Needed: the compound gear that makes the last two steps in a toy-sized robot gearbox. It turns on a fixed 2 mm steel pin at about 170 rpm, in grease.

Heights are from the near face of the gear it drives.
- Driven gear: module 0.75, 20 teeth, 25° pressure angle, no profile shift, 0 to 4.4 mm, centre distance 12.225 mm.
- Driving pinion: module 0.5, 10 teeth, 25°, shift +0.3, teeth from 5.0 to 8.7 mm, centre distance 12.0 mm. A larger wheel on the same pin starts at 8.7.
- End stops on our pin: −0.15 and 8.4 mm.

When a robot wheel is held, it must pass 0.133 N m. That is 30 N at the driven gear. Yearly need: 10,000.

The centre distances nearly settle the teeth. At module 0.5, 12 mm means 48 teeth in all, so the wheel has 38, with a shift of −0.3 to match its pinion. At module 0.75, 12.225 mm leaves 12 teeth with a shift of +0.3, which also thickens their roots.

Those 12 teeth are the strength case. 30 N over the 4.4 mm shared face, with a form factor near 0.33, is 30 / (4.4 x 0.75 x 0.33) = 28 MPa. Acetal bears that, and runs well on a steel pin. Each tooth gap ends in a full round to keep the notch mild.

The pinion is 4.85 mm long, so the wheel above it clears the driven gear by 0.45 mm. The wheel is 3.4 mm wide and ends 0.45 mm below its neighbour. A ring recess, 1.4 mm deep, leaves a 2 mm web and evens out the shrinkage.

Both rings of teeth and the 2.05 mm bore are moulded in one half, so they stay concentric.

The model, in build123d:

```python
"""Final gear."""

import math
from build123d import *

FINE_DRAFT = 0.6
FINE, COARSE, SHIFT, PRESSURE_ANGLE, THINNING = 0.5, 0.75, 0.3, 25, 0.06
PINION_ADDENDUM, WHEEL_ADDENDUM, FLANK_DEPTH = 0.95, 1.05, 0.9  # modules; below its flanks each gap ends in one full round
WHEEL_TEETH = 38
FINAL_TEETH = 12
GEAR_BORE = 2.05
IDLER_FACE = 4.4
IDLER_HUB_D = 5
FINAL_WHEEL_FACE = 3.4
PLANE_GAP = 0.45
PINION_NOSE_D = 3.8
FINAL_FACE, FINAL_RIM_D, FINAL_WEB = IDLER_FACE + PLANE_GAP, 14, 2


def at_height(z):
    return Plane.XY.offset(z)


def rounds(points, d, z):
    """Circles of one size at a height."""
    return [Pos(x, y, z) * Face(Wire.make_circle(d / 2)) for x, y in points]


def bosses(points, d, z0, z1, draft=FINE_DRAFT, mode=Mode.ADD):
    """Round bosses, or cored holes, that narrow from d at z0 toward z1."""
    extrude(rounds(points, d, z0), amount=z1 - z0, taper=draft, mode=mode)


def holes(points, d, z0, z1):
    bosses(points, d, z0, z1, 0, Mode.SUBTRACT)


def gear_outline(module, teeth, z, shift=0, addendum=1):
    """Involute teeth, the first on +X, thinned for backlash, with fully rounded roots."""
    pitch, angle = module * teeth / 2, math.radians(PRESSURE_ANGLE)
    base, tip, foot = pitch * math.cos(angle), pitch + module * (addendum + shift), pitch - module * (FLANK_DEPTH - shift)
    half = module * (math.pi / 2 + 2 * shift * math.tan(angle) - THINNING) / (2 * pitch) + math.tan(angle) - angle
    start = max(base, foot)

    def point(r, tooth, side):
        roll = math.acos(min(base / r, 1))
        turn = 2 * math.pi * tooth / teeth + side * (half - math.tan(roll) + roll)
        return Vector(r * math.cos(turn), r * math.sin(turn), z)

    edges = []
    for k in range(teeth):
        rise, fall = ([point(r, k, side) for r in (start, (2 * start + tip) / 3, tip)] for side in (-1, 1))
        edges += [Edge.make_three_point_arc(*rise), Edge.make_line(rise[-1], fall[-1]), Edge.make_three_point_arc(*fall[::-1])]
        if foot < base:
            edges.append(Edge.make_line(fall[0], point(foot, k, 1)))
        edges.append(Edge.make_tangent_arc(point(foot, k, 1), edges[-1] % 1, point(foot, k + 1, -1)))
        if foot < base:
            edges.append(Edge.make_line(point(foot, k + 1, -1), point(start, k + 1, -1)))
    return Face(Wire(edges))


def compound_gear(module, teeth, face, wheel_face, nose=0):
    with BuildPart() as gear:
        extrude(gear_outline(module, teeth, nose, SHIFT, PINION_ADDENDUM), amount=face - nose)
        if nose:
            bosses([(0, 0)], PINION_NOSE_D, nose, 0, 0)
        extrude(gear_outline(FINE, WHEEL_TEETH, face, -SHIFT, WHEEL_ADDENDUM), amount=wheel_face)
        holes([(0, 0)], GEAR_BORE, 0, face + wheel_face)
    return gear.part


blank = compound_gear(COARSE, FINAL_TEETH, FINAL_FACE, FINAL_WHEEL_FACE)
with BuildPart() as gear:
    add(blank)
    with BuildSketch(at_height(FINAL_FACE + FINAL_WEB)):
        Circle(FINAL_RIM_D / 2)
        Circle(IDLER_HUB_D / 2, mode=Mode.SUBTRACT)
    extrude(amount=FINAL_WHEEL_FACE - FINAL_WEB, mode=Mode.SUBTRACT)

result = gear.part
```
